- The spar of a quadcopter's arm, between hull and motor pod.
- Datum: its inner end, x = 0, on the arm's axis. The pod's shoulder is at x = 239 and the rotor's axis at 258.9.
- A printed collar is bonded round x = 0 to 46. It is 21 mm across flats and needs 2.5 mm of wall.
- A guard's sleeve, 14 mm long, is bonded round it at x = 144.2.
- The pod's spigot is bonded 22 mm into the outer end. It has a 6.4 mm bore for three motor leads and needs 6 mm more across for its two walls together.
- M3 bolts enter from below at x = 4.5 and 13, and a 2 mm pin at x = 228. The bolts run into inserts in a printed core, which is bonded 18 mm into the inner end and leaves the leads a way past; the pin is bonded into the spigot.
- Loads: 10 N up at the rotor, or 20 N up at x = 374.9 when the craft is lifted by its guard.
- Leads may rub inside. Dry, to 40 °C.
- 800 a year.

The neighbours allow at most 16 mm outside and ask for at least 12.4 mm inside. Stock tube of 15 x 13 mm fits between.

The bare tube bends most at the collar's end: 20 N x 329 mm = 6.6 N m. The section modulus is 144 mm³, so the stress is 46 MPa.

Phenolic laminate takes adhesive well and doesn't conduct, so a worn lead can't short to the arm. It is less stiff than carbon. At 7 GPa, 10 N at the rotor bends the free length by about 4 mm, so the arm's vibration must be tested.

The tube is sawn to 239 mm and drilled in a jig: two holes of 3.2 mm and one of 2.1 mm. All three go through the lower wall only. The upper wall stays whole, and one jig setting lines up pod and hull.

CAD program (build123d, mm):

```python
"""Arm tube."""

from build123d import *

CUT = Mode.SUBTRACT
DOWN = (0, 0, -1)
TUBE_D, TUBE_WALL = 15, 1
TUBE_ROOT, TUBE_LONG = 31, 239
ARM_BOLTS = (35.5, 44)
SPIGOT_PIN_AT = 259
SPIGOT_PIN_HOLE = (2.1, 2.9)


def rod(start, way, d, long):
    return Solid.make_cylinder(d / 2, long, Plane(start, z_dir=way))


with BuildPart() as tube:
    with BuildSketch(Plane.YZ):
        Circle(TUBE_D / 2)
        Circle(TUBE_D / 2 - TUBE_WALL, mode=CUT)
    extrude(amount=TUBE_LONG)
    add([rod((x - TUBE_ROOT, 0, 0), DOWN, d, TUBE_D) for x, d in (*[(x, 3.2) for x in ARM_BOLTS], (SPIGOT_PIN_AT, SPIGOT_PIN_HOLE[0]))], mode=CUT)

result = tube.part
```
